Peltier modules on a heat sink must be kept from damp air. A plastic tray surrounds them with a rib, and this part closes the joint between rib and sink. Dimensions are in mm from the centre of the modules.

- The rib's foot is a rectangular ring, 95.8 x 120.8 outside and 92 x 117 inside. It stops 1.3 above the sink's ground face.
- Outside the ring stand six tray bosses, 7.1 in diameter, at (±53.5, 0 and ±32), and two drain spouts, 6.5 in diameter, at (50.5, ±63.6).
- Inside it lie three grommet flanges, 8 in diameter, at (41.6, 0 and ±37.4).
- It only seals: screws and bosses set the gap, and the tray must not be forced up.
- The sink may reach 85 °C, and dew is common.
- Needed: 1,000 a year.

A fixed 1.3 mm gap and a tray that must not be lifted call for something soft. Closed-cell silicone sponge, 2 mm thick, is squeezed by 35%: enough to follow the moulded rib, with little force. It stands 85 °C, and closed cells don't soak up dew.

The ring is 99.4 x 123 mm outside and 91.6 x 116.6 inside. Along the long sides its width comes from the neighbours: the outer edge passes the bosses by 0.2 mm, the inner edge the grommets by 0.2 mm. The foot still lands wholly on sponge, with 0.2 mm to spare inside and over 1 mm outside.

The outer corners are rounded to 4.5 mm, which leaves 0.7 mm to the spouts. The narrowest web is 3.2 mm, which a steel-rule die cuts cleanly from sheet.

CAD program (build123d, mm):

```python
"""Sink gasket."""

from build123d import *

SPONGE = 2
SINK_GASKET = (99.4, 123, 4.5), (91.6, 116.6, 2)
CUT = Mode.SUBTRACT


def both(half, middle=0):
    return middle - half, middle + half


def rect(u, v, r=0, mode=Mode.ADD):
    """A rectangle between limits, in the current sketch."""
    with Locations((sum(u) / 2, sum(v) / 2)):
        size = abs(u[1] - u[0]), abs(v[1] - v[0])
        RectangleRounded(*size, r, mode=mode) if r else Rectangle(*size, mode=mode)


def slab(x, y, z, r=0, mode=Mode.ADD, draft=0):
    """A box between limits, with rounded upright corners; it narrows from z[0] to z[1] by the draft."""
    with BuildSketch(Plane.XY.offset(z[0])) as plan:
        rect(x, y, r)
    extrude(plan.sketch, z[1] - z[0], taper=draft, mode=mode)


def make_gasket(outside, inside):
    with BuildPart() as p:
        for (x, y, r), mode in ((outside, Mode.ADD), (inside, CUT)):
            slab(both(x / 2), both(y / 2), (0, SPONGE), r, mode)
    return p.part


result = make_gasket(*SINK_GASKET)
```
